- Lid of a sealed electrical box on a crawler that works 25 m deep, at 2.5 bar.
- Datum: the middle of the box's flat rim; x runs rearward.
- Box: 236 x 96 mm outside, walls 14 mm thick, with an O-ring in a groove in its rim. Eight M4 threads at x = ±35 and ±105 mm, 43 mm either side.
- The lid carries a 16-pole underwater socket with an M20 x 1.5 thread, 8 mm long. It points forward, its seat at x = 74 mm, its axis 33 mm above the rim.
- The plug's locking sleeve is 32 mm across and is turned by hand.
- Sixteen wires pass from the socket down into the box.
- Fresh water to 40 °C; 40 a year.

The socket has to point along the lid, 33 mm above the rim, so the lid needs a hollow hump. Milling that from solid would waste most of the block. A sand casting in A356 gives plate and hump together, and paint protects it.

The plate is 8 mm thick. Over the 68 mm between the box's walls, 2.5 bar bends it with 0.75 x 0.25 x 68² / 8² = 14 MPa. The water also presses the lid onto its ring, so eight M4 screws in 4.5 mm holes only have to hold it in air. The underside is faced flat, as the groove is in the box.

The hump's front is milled square as the socket's seat, with a 9 mm wall for the 8 mm thread. Behind it a 20 x 22 mm well leads the wires down. The sleeve clears the plate by 33 - 16 - 8 = 9 mm, enough to turn it.

The model, in CadQuery:

```python
"""Box lid."""

import cadquery as cq

CLEAR = {3: 3.4, 4: 4.5, 5: 5.5, 6: 6.6, 8: 9}
DRAFT = 1.2
BOX_LONG = 236
BOX_WIDE = 96
LID_T = 8
LID_SCREWS = [(x, y) for y in (-43, 43) for x in (-105, -35, 35, 105)]
LID_SOCKET, LID_FACE, LID_WELL, LID_ROOM = (74, 33), 20, 93, (20, 22, 10.5)


def rounded(length, width, radius):
    return cq.Sketch().rect(length, width).vertices().fillet(radius)


def box_lid_body():
    x, z = LID_SOCKET
    plate = cq.Workplane("XY").placeSketch(rounded(BOX_LONG, BOX_WIDE, 8)).extrude(LID_T, taper=DRAFT)
    section = (
        cq.Sketch()
        .polygon([(-19, 2), (19, 2), (17.5, z + 18), (-17.5, z + 18), (-19, 2)])
        .vertices(">Y")
        .fillet(16)
    )
    side = (
        cq.Workplane("XZ")
        .polyline([(x - 4, 0), (BOX_LONG / 2 - 2, 0), (BOX_LONG / 2 - 4, z + 20), (x - 1.5, z + 20)])
        .close()
        .extrude(BOX_WIDE, both=True)
    )
    hump = (
        cq.Workplane("YZ")
        .placeSketch(section)
        .extrude(BOX_LONG / 2)
        .intersect(side)
        .faces(">X")
        .edges("not <Z")
        .fillet(14)
    )
    # the hump's foot on the plate
    foot = cq.selectors.BoxSelector((x - 10, -25, LID_T - 1), (BOX_LONG / 2 - 1, 25, LID_T + 1))
    return plate.union(hump).edges(foot).fillet(2)


x, z = LID_SOCKET
well = (
    cq.Workplane("XY", origin=(LID_WELL, 0, 0))
    .placeSketch(rounded(*LID_ROOM[:2], 5.5))
    .extrude(z + LID_ROOM[2])
)
socket_plane = cq.Workplane("YZ", origin=(x, 0, z))
face = socket_plane.rect(2 * LID_FACE, 2 * LID_FACE).extrude(-4)
socket = socket_plane.circle(20 / 2).extrude(LID_WELL - x)  # socket, M20 x 1.5

result = (
    box_lid_body()
    .copyWorkplane(cq.Workplane("XY", origin=(0, 0, LID_T)))
    .pushPoints(LID_SCREWS)
    .hole(CLEAR[4])
    .cut(well)
    .cut(face)
    .cut(socket)
)
```
